Four folding legs carry a survey drone, and each needs a thumb-worked slider that locks it down: 1,600 a year.

Datum: y from the motor's axis toward the arm's middle, z up from the boom's axis.

- Pivot: y = 8, z = −16.5. The foot is 151 mm below it and folds toward +y.
- Bar on the motor mount: y = −5.5 to −1.35, underside at z = −8. The mount's floor above is at z = −5.
- Track in the leg: 6.3 mm wide, y = −1.42 to 2.62. It opens outward from z = −14.6 to −27.3. The leg's outer face is at y = −3.
- Spring: 3.4 mm across, 12 mm long when fitted, standing on z = −36 and pushing up.

Skidding on landing puts 19 N on a foot. The leg should lock by itself when swung down. Mud, rain, cold fingers; it should be easy to see.

The foot's 19 N acts on 151 mm; the bar is only about 10 mm above the pivot. The slider's nose therefore takes about 290 N, so I make it of metal: 6061, milled as one flat profile 6 mm wide, and anodised red to be seen.

The nose stands behind the bar with 3 mm of overlap and 0.05 mm of gap. It is 3.8 mm thick. Bending just above the leg is 290 × 1.55 / 14.4, or 31 MPa.

Its inner top corner is cut off at 45° by 1.8 mm. As the leg swings down, that slope meets the bar and pushes the slider back, and the spring then snaps it home.

The thumb piece stands out to y = −6, 3 mm proud of the leg, with three shallow grooves for wet fingers. Its lower edge at z = −24 leaves 3.3 mm of travel in the opening, enough to clear the bar. The track leaves 0.12 to 0.15 mm of play, so grit doesn't jam it at once.

The model, in build123d:

```python
"""Leg latch."""

from build123d import *

PUCK_LOW = -5
LATCH_W = 6
LATCH_OUT = -1.3
LATCH_IN = 2.5
LATCH_LOW = -24
THUMB_Y = -6
THUMB_TOP = -16
RIB_CUT = 2.5
THUMB_RIBS = [(THUMB_Y - 0.85, (THUMB_TOP + LATCH_LOW) / 2 + k * 2.3) for k in (-1, 0, 1)]


def outline(*corners):
    """A polygon; a third number rounds that corner."""
    with BuildSketch() as sketch:
        Polygon(*[corner[:2] for corner in corners], align=None)
        for x, y, *radius in corners:
            if radius:
                fillet(sketch.vertices().sort_by_distance((x, y, 0))[0], radius[0])
    return sketch.sketch


def latch_side():
    top = PUCK_LOW - 0.02
    return outline((LATCH_OUT, top), (LATCH_IN - 1.8, top), (LATCH_IN, top - 1.8), (LATCH_IN, LATCH_LOW), (THUMB_Y, LATCH_LOW), (THUMB_Y, THUMB_TOP), (LATCH_OUT, THUMB_TOP, 1.4))


with BuildPart() as latch:
    with BuildSketch(Plane.YZ):
        add(latch_side())
        with Locations(*THUMB_RIBS):
            Circle(RIB_CUT / 2, mode=Mode.SUBTRACT)
    extrude(amount=LATCH_W / 2, both=True)

result = latch.part
```
